Two short shafts in the robot's wrist each carry a mitre gear next to a ball bearing. Something has to hold the gear off the bearing, and let the fitter set the play between the teeth.

The datum is the bearing's face towards the gear. Its inner ring is 15 mm in the bore and 20.4 across at that face; the outer ring stands still. The gear's hub, 28 mm across, should end 5 mm away, give or take what the mesh needs. The shaft between them is a plain 15 mm. The gear's M5 end screw clamps hub, piece and inner ring together with up to 10 kN, and the teeth add about 350 N at peak torque. It runs in grease at 3,240 rpm. At two to a robot, make 600 a year.

A single ring does it, ground to length at assembly. One solid ring keeps its faces parallel better than a stack of thin washers.

It is made 5.5 mm long, 0.5 mm over the middle of what the mesh may need. A ring of 5 mm is too short to start from: grinding only shortens the ring and adds play, so a pair that is loose at 5 mm could not be put right. The fitter measures the tooth play and grinds a face until the mesh is right. The outside is 20 mm, just under the inner ring's 20.4, so it can never rub on the standing outer ring. The 15.2 mm bore slides over the shaft with 0.1 mm all round.

Under the screw and the teeth the 111 mm² of each face see about 94 MPa, so mild steel is enough, and soft steel is quick to grind. The rings are turned from bar and parted off. Their edges can't stay sharp: parting and grinding leave a burr that cuts fingers, tilts the gear and can break off into the bearing. All four edges are broken by 0.2 mm, and those of the ground face again after grinding.

The model, in CadQuery:

```python
"""Twist shim. z runs along the shaft, from the gear's hub at 0 to the bearing's face."""

import cadquery as cq

# as made: 0.5 over the middle length, to be ground at assembly; break the ground face's edges again
outside, bore, length, edge = 20, 15.2, 5.5, 0.2

result = (
    cq.Workplane("XY")
    .circle(outside / 2)
    .circle(bore / 2)
    .extrude(length)
    .edges("%CIRCLE")
    .chamfer(edge)
)
```
